- The working surface of a steel workbench in garages and schools; it gets knocks, oil and clamped work.
- It carries 180 kg spread evenly and may sag 3 mm at most.
- It sits centred on a steel body 1,464 mm long and 470 mm deep. Clamps need 100 mm of free edge at the ends and 50 mm at the front.
- The benches beside it are 600 mm deep. The wall bay is 1,900 mm long.
- Two steel bearers run lengthwise under it, with centres 160 mm in front of its middle and 128 mm behind. Their 1.2 mm webs have 10 x 6 mm slots at 300 and 640 mm to each side of the middle.
- The user must be able to replace it, and nothing may show on top.
- 300 a year.

Steel would dent and ring, so this is plywood, 1,700 x 600 x 40 mm. That gives 118 mm of free edge at the ends and 65 mm at the front.

Spanning 1,464 mm with no help from the bearers, and taking 9 GPa, it sags 2.2 mm under 180 kg. At 30 mm it would sag 5.1 mm.

Eight 4.8 x 25 mm screws come up through the bearers' slots and bite 23.8 mm. Their 3.4 mm pilot holes are 28 mm deep and leave 12 mm of wood above, so the face stays whole. The slots let the wood move.

A router cuts the pilots, outline and lower chamfer from the underside, then the upper chamfer after turning. Edges are eased by 1.5 mm and corners rounded to 3 mm, which spares hands and sleeves. Two tops fit across a 1,220 mm board.

CAD program (FreeCAD, mm):

```python
"""Worktop."""

import FreeCAD as App
import Part
from FreeCAD import Vector

LENGTH = 1700
DEPTH = 600
TOP_T, TOP_EDGE = 40, 1.5
BODY_D = 470
FRONT_Y = -BODY_D / 2 + 10  # face of the drawer fronts, 10 behind the body's front
RAIL_D = 28  # from there to the front ends of the drawer slides
WALL_Y = FRONT_Y + RAIL_D
OUTER_HOLES = (37, 165, 325)
SLIDE_Y = WALL_Y
PILOT_D = 3.4
PILOT_DEEP = 28
SCREW_XS = (-640, -300, 300, 640)  # the bearers' slots, from the middle
CARRIER_YS = [SLIDE_Y + back for back in OUTER_HOLES[::2]]
SCREWS = [(x, y) for y in CARRIER_YS for x in SCREW_XS]

top = Part.makeBox(LENGTH, DEPTH, TOP_T, Vector(-LENGTH / 2, -DEPTH / 2, 0))
top = top.makeFillet(2 * TOP_EDGE, [e for e in top.Edges if e.BoundBox.ZLength > 1])
top = top.makeChamfer(TOP_EDGE, [e for e in top.Edges if e.BoundBox.ZLength < 1])
pilots = [Part.makeCylinder(PILOT_D / 2, PILOT_DEEP, Vector(x, y, 0)) for x, y in SCREWS]

result = top.cut(pilots)
Part.show(result)
```
